The upright spray pipes of a greenhouse robot are stainless tube, 20 mm outside and 14 mm inside, and their upper ends must be closed for good. They carry crop chemicals at up to 15 bar. The highest nozzle sits 97 mm below the pipe's end, and nothing limits the room above it. People work beside the pipes, so the end should have no step that catches clothing or leaves. Each robot has two pipes, which makes twenty closures a year.

At 15 bar the liquid pushes on the 14 mm bore with 1.5 x 154 mm² = 231 N. A weld round the rim with a 1 mm throat has 63 mm² and sees under 4 MPa, so a welded plug is safe and has no seal to age. Stainless 304 welds to the tube and resists the same chemicals.

The plug is turned and parted off bright 20 mm bar, so its head needs no turning outside but a chamfer, and lies flush with the tube. The head is 3 mm thick, which gives the weld metal to melt into. Its upper edge stands about 1.9 m above the floor, where a sharp corner can cut a hand or a face. So it has a 0.5 mm chamfer, turned before the plug is parted off, which leaves 2.5 mm of the rim for the weld.

A spigot 8 mm long goes into the bore and holds the plug straight while it is welded. At 13.8 mm it has 0.1 mm of play all round in a true 14 mm bore, and drops in by hand. The wall of ordinary stainless tube may be 10% too thick, or 0.3 mm, which leaves a bore of only 13.4 mm; such an end is first drilled out to 14 mm, 10 mm deep. A 0.5 mm chamfer finds the hole. The spigot ends far above the highest nozzle and cannot block it.

CAD program (CadQuery, mm):

```python
"""Boom plug."""

import cadquery as cq

BOOM_D = 20
BOOM_WALL = 3
PLUG_HEAD = 3
PLUG_SPIGOT = 8

PLUG_PROFILE = [
    (BOOM_D / 2 - BOOM_WALL - 0.6, -PLUG_SPIGOT),
    (BOOM_D / 2 - BOOM_WALL - 0.1, 0.5 - PLUG_SPIGOT),
    (BOOM_D / 2 - BOOM_WALL - 0.1, 0),
    (BOOM_D / 2, 0),
    (BOOM_D / 2, PLUG_HEAD - 0.5),
    (BOOM_D / 2 - 0.5, PLUG_HEAD),
]  # the upper edge is chamfered, as hands and faces come near it


def make_boom_plug():
    return (
        cq.Workplane("XZ")
        .polyline([(0, -PLUG_SPIGOT), *PLUG_PROFILE, (0, PLUG_HEAD)])
        .close()
        .revolve(360, (0, 0), (0, 1))
    )


result = make_boom_plug()
```
